This foot carries the left end of an air bearing stage's moving bridge over flat granite, on a 10 µm air film. Measure from the granite, the bridge's end face (x inward) and its centre line (y rearward).

- Bridge: rests on the foot 25 mm up, over y ±98, save for a recess in its end, 27 mm deep within y ±48. Its three M6 screws come down at x 12, y ±55 and at x 40, y 0, and its two 4 mm dowels stand at x 12, y ±86. It hands over air at 5.5 bar at x 39, y 67, and vacuum, 0.75 bar below ambient, at x 24, y -67.
- Air tube to the guide shoe: 5.8 mm across, floating, enters the end face 5.5 mm deep at y 30, 8 mm up.
- Two M8 stop bolts: in the end face at y ±128, 17 mm up. With the carriage centred, one motor pushing alone can put 298 N × 417 / 128 = 970 N on one.
- Cable tray: at y 186, on two M4 screws at x 9, 12 and 20 mm up.
- Carriage: sweeps to x 49.5.

The foot bears 137 N, half of 28 kg. Cleanroom, no oil. 40 a year.

The foot has to float 137 N and pass air and vacuum along its length. I mill it from 6061-T6, gun-drill and plug the passages, hard anodise it and lap the pads.

It is 48 mm wide, which leaves the carriage 1.5 mm. Two pads, 90 mm long and 186 mm between centres, give the bridge a long base front to back. The underside between them and under the tail lies 0.5 mm higher, so only the pads need lapping.

Each pad seats four 0.1 mm orifice inserts round a vacuum pocket of 60 × 14 mm. The pocket pulls 798 mm² × 0.075 N/mm² = 60 N, on top of 69 N of weight. That nearly doubles the load and stiffens the film.

Two air passages run 7 mm up and the vacuum passage 14 mm up. The cross passage that joins the air passages can then go under the vacuum with 2.3 mm of metal between. The outer air passage also feeds the tube to the shoe.

The part in CadQuery (millimetres):

```python
"""Left foot. The origin is on its underside, on the bridge's centre line, 24 mm inward of the bridge's end face; x inward, y rearward."""

import cadquery as cq

UP, DOWN, LEFT, RIGHT, FRONT, BACK = (0, 0, 1), (0, 0, -1), (-1, 0, 0), (1, 0, 0), (0, -1, 0), (0, 1, 0)
BOTH = (-1, 1)
PITCH = {4: 0.7, 6: 1, 8: 1.25}
DOWEL_D = 4
DOWEL_L = 12
RELIEF = 0.5  # depth of vacuum pockets and of the lands between pads
GALLERY_D, PLUG_THREAD, RISER_D = 4.2, 6.5, 4  # the gallery is the core hole of its M5 plug
RESTRICTOR_L = 3
RESTRICTOR_SEAT_D = 3.05
RESTRICTOR_SUNK = 0.1
FEED_D = 2.5
RING_SEAT_D = 6.8
RING_SEAT_DEPTH = 0.75
BRIDGE_L = 740
BRIDGE_LOW_H = 25
AIR_Y = 67
VACUUM_Y = -67
FOOT_SCREW_X = 358
FOOT_SCREW_Y = 55 - 30 if False else 55
FOOT_DOWEL_Y = 86
WALL_SCREW_X = 330
FOOT_W, FOOT_REACH, FOOT_BEVEL = 48, 138, 1
FOOT_REAR = 186  # the tail carries the cable tray
FOOT_X = (BRIDGE_L - FOOT_W) / 2
FOOT_PAD_L, FOOT_POCKET_W, FOOT_POCKET_L, FOOT_JET_Y = 90, 14, 60, 26
FOOT_PAD_Y = FOOT_REACH - FOOT_PAD_L / 2
FOOT_AIR_X, FOOT_AIR_H, FOOT_VACUUM_H, FOOT_LINK_Y, FOOT_LINK_H, FOOT_GAUGE_Y = 15, 7, 14, -127, 7.5, -112
AIR_OUT_Y, VACUUM_OUT_Y = 150, 170
SHOE_PADS = (30, 100)
SHOE_LINK_H = 8
JUMPER_SEAT_D = 6
JUMPER_SEAT_L = 6
JUMPER_FEED_D = 3
YAW_STOP_Y, YAW_STOP_H = 128, 17
YAW_STOP_THREAD = 12.5
TRAY_SCREW_H = (12, 20)
TRAY_THREAD = 9.5
FOOT_GALLERIES = [
    ((FOOT_AIR_X, -FOOT_REACH, FOOT_AIR_H), BACK, FOOT_REACH + AIR_OUT_Y + 3),
    ((-FOOT_AIR_X, -FOOT_REACH, FOOT_AIR_H), BACK, FOOT_REACH + FOOT_PAD_Y + FOOT_JET_Y + 3),
    ((0, -FOOT_REACH, FOOT_VACUUM_H), BACK, FOOT_REACH + VACUUM_OUT_Y + 3),
    ((FOOT_W / 2, FOOT_LINK_Y, FOOT_LINK_H), LEFT, FOOT_W / 2 + FOOT_AIR_X + 3),
    ((FOOT_W / 2, FOOT_GAUGE_Y, FOOT_VACUUM_H), LEFT, FOOT_W / 2 + 3),
]
FOOT_JETS = [(i * FOOT_AIR_X, j * FOOT_PAD_Y + k * FOOT_JET_Y, 0) for i in BOTH for j in BOTH for k in BOTH]
FOOT_PORTS = [(FOOT_AIR_X, AIR_Y, BRIDGE_LOW_H), (0, VACUUM_Y, BRIDGE_LOW_H)]


def stepped(body, mouths, way, *steps):
    """Stepped holes along way, from (diameter, depth) of each step, the widest first."""
    for mouth in mouths:
        for d, depth in steps:
            body = body.cut(cq.Workplane(cq.Plane(origin=mouth, normal=way)).circle(d / 2).extrude(depth))
    return body


def tapped(body, mouths, way, size, depth):
    """The core hole goes three pitches past the thread."""
    return stepped(body, mouths, way, (size, depth), (size - PITCH[size], depth + 3 * PITCH[size]))


def sealed_ports(body, mouths, depth):
    """O-ring seats, each with a riser down to its gallery."""
    return stepped(body, mouths, DOWN, (RING_SEAT_D, RING_SEAT_DEPTH), (RISER_D, depth))


bar = (
    cq.Workplane(origin=(0, -FOOT_REACH, 0))
    .box(FOOT_W, FOOT_REACH + FOOT_REAR, BRIDGE_LOW_H, centered=(True, False, False))
    .edges("|Z")
    .chamfer(FOOT_BEVEL)
)
bar = bar.cut(cq.Workplane().rect(2 * FOOT_W, 2 * (FOOT_REACH - FOOT_PAD_L)).extrude(RELIEF))
bar = bar.cut(
    cq.Workplane(origin=(0, FOOT_REACH, 0))
    .box(2 * FOOT_W, FOOT_REAR - FOOT_REACH, RELIEF, centered=(True, False, False))
)
bar = bar.cut(
    cq.Workplane()
    .pushPoints([(0, j * FOOT_PAD_Y) for j in BOTH])
    .slot2D(FOOT_POCKET_L, FOOT_POCKET_W, 90)
    .extrude(RELIEF)
)

for mouth, way, length in FOOT_GALLERIES:
    bar = stepped(bar, [mouth], way, (5, PLUG_THREAD), (GALLERY_D, length))
bar = stepped(bar, FOOT_JETS, UP, (RESTRICTOR_SEAT_D, RESTRICTOR_L + RESTRICTOR_SUNK), (FEED_D, FOOT_AIR_H))
bar = stepped(bar, [(0, j * FOOT_PAD_Y, 0) for j in BOTH], UP, (3, FOOT_VACUUM_H))
for mouth, h in zip(FOOT_PORTS, (FOOT_AIR_H, FOOT_VACUUM_H)):
    bar = sealed_ports(bar, [mouth], BRIDGE_LOW_H - h)

bar = tapped(bar, [(FOOT_X - FOOT_SCREW_X, j * FOOT_SCREW_Y, BRIDGE_LOW_H) for j in BOTH], DOWN, 6, 10.5)
bar = tapped(bar, [(FOOT_X - WALL_SCREW_X, 0, BRIDGE_LOW_H)], DOWN, 6, 10.5)
bar = stepped(bar, [(FOOT_X - FOOT_SCREW_X, j * FOOT_DOWEL_Y, BRIDGE_LOW_H) for j in BOTH], DOWN, (DOWEL_D, DOWEL_L / 2))
bar = tapped(bar, [(-FOOT_AIR_X, FOOT_REAR, h) for h in TRAY_SCREW_H], FRONT, 4, TRAY_THREAD)

# the outer gallery feeds the shoe
bar = stepped(
    bar,
    [(-FOOT_W / 2, SHOE_PADS[0], SHOE_LINK_H)],
    RIGHT,
    (JUMPER_SEAT_D, JUMPER_SEAT_L),
    (JUMPER_FEED_D, FOOT_W / 2 - FOOT_AIR_X),
)
bar = tapped(bar, [(-FOOT_W / 2, j * YAW_STOP_Y, YAW_STOP_H) for j in BOTH], RIGHT, 8, YAW_STOP_THREAD)

result = bar
```
